A helicopter's side tank needs its front wall. The tank is a tube of 2 mm aluminium sheet (5052), 460 mm wide and 345 mm high outside, with 40 mm outside corners. The wall closes its front end.

A fuel gauge screws into a round boss, which has a 28 mm spigot and a 40 mm shoulder. Its centre is 90 mm above the tank's underside, on the middle line. Four posts of 14 mm diameter, for a heat shield, stand on the outer face at 170 mm each side of the middle, 50 and 295 mm up; they need no holes.

Kerosene stands 320 mm deep, which at 3 g presses with 7.6 kPa at the bottom. An exhaust passes in front of the shield. The tank must not leak. Yearly need: 6.

It is a flat plate, laser-cut from 5052 like the tank, because that sheet welds well and stands up to fuel and salt.

The plate goes inside the tube. It measures 455.6 x 340.6 mm with 37.8 mm corners, which leaves 0.2 mm all round. Set 2 mm in, it gives the weld a corner to run in. The tube keeps it from turning, but not from tipping or sliding in: even aslant through its thickness the plate is only 340.6 mm high, and the tube is 341 mm inside. So its depth is measured from the tube's edge on all four sides, and it is tacked there before it is welded.

I make it 3 mm thick, more than the tube's sheet, because it is flat and carries the gauge and the shield. With its edges held, 7.6 kPa over the whole plate gives about 0.42 x 0.0076 x 341² / 3² = 41 MPa, which the softened metal beside a weld can still bear.

The only hole is 28.4 mm across, for the boss's spigot, which is then welded round its shoulder. Every further hole would be another place to leak.

The part in CadQuery (millimetres):

```python
"""Tank front."""

import cadquery as cq

TANK_SIZE = (460, 780, 345)
TANK_CORNER = 40
TANK_SHEET = 2
TANK_END = 3
GAUGE_Z = 90

wide, _, tall = TANK_SIZE
inset = TANK_SHEET + 0.2

end = (
    cq.Workplane("XY", origin=(0, tall / 2, 0))
    .rect(wide - 2 * inset, tall - 2 * inset)
    .extrude(TANK_END)
    .edges("|Z")
    .fillet(TANK_CORNER - inset)
)

gauge = True
if gauge:
    end = end.cut(cq.Workplane("XY").center(0, GAUGE_Z).circle(28.4 / 2).extrude(TANK_END))

result = end
```
